Each drive wheel of a 57 kg indoor robot turns on a fixed axle. This part holds the axle to an upright steel plate, together with a cap that closes on it from below.

Requirements, measured from the axle's centre and the plate's inner face:

- Axle: 15 mm round, with a flat 6 mm above centre. It ends 22 mm behind the plate, where its cable turns away.
- Plate: two 6.6 mm holes, 25 mm to each side and 10 mm above centre.
- Cap: four M5 screws from below, 13.5 mm to each side, at 5.5 and 16.5 mm from the plate. The cap's top lies 0.5 mm below centre.
- Loads: 560 N upwards on the wheel, 39 mm outside the plate's inner face, and 10 N m of motor torque about the axle.
- Room: 20 mm above centre, 35 mm to each side; beyond that the cable runs back to the plate's edge.
- 600 a year.

Two loads decide this block: the wheel pushes the axle up, and the motor tries to turn it. Both can go into the flat. I mill a channel 15.2 mm wide whose floor lies 6 mm above centre, so the flat bears on it over the block's full 22 mm. The flat is 9 mm wide; 10 N m gives an edge pressure of 6 x 10 000 / (9² x 22) = 34 MPa, and the wheel's load, 50 mm from the block's middle, adds 41 MPa; 6061 bears both and the clamping.

The lower face stops 0.5 mm above centre. That leaves 1 mm to the cap, so the screws pinch the axle and not the two faces.

Two M6 threads run the whole length for the plate's screws, and four M5 threads come up from below. They keep 3.4 mm of wall to the channel and 6 mm between each other. The block is 64 mm wide and reaches 19 mm above centre, 1 mm inside its room.

It is milled from flat bar in two set-ups; the long threads are made in a jig.

CAD program (CadQuery, mm):

```python
"""Axle block. The axle's flat bears in its channel. y points up from the axle's centre; z runs along the axle, and the plate's inner face is at z = 22."""

import cadquery as cq

BLOCK_L = 22
BLOCK_W = 64
BLOCK_TOP = 19
BLOCK_GAP = 0.5
BLOCK_CHANNEL, BLOCK_SCREWS, CAP_SCREWS = 15.2, [(-25, 10), (25, 10)], [(y, z) for y in (-13.5, 13.5) for z in (5.5, 16.5)]
AXLE_FLAT = 6


channel = cq.Workplane("XY").rect(BLOCK_CHANNEL, 2 * AXLE_FLAT).extrude(BLOCK_L)

block = (
    cq.Workplane("XY")
    .center(0, (BLOCK_TOP + BLOCK_GAP) / 2)
    .rect(BLOCK_W, BLOCK_TOP - BLOCK_GAP)
    .extrude(BLOCK_L)
    .cut(channel)
    .cut(cq.Workplane("XY").pushPoints(BLOCK_SCREWS).circle(6 / 2).extrude(BLOCK_L))
    .copyWorkplane(cq.Workplane("XZ"))
    .pushPoints(CAP_SCREWS)
    .hole(2 * 2.5)
)

result = block
```
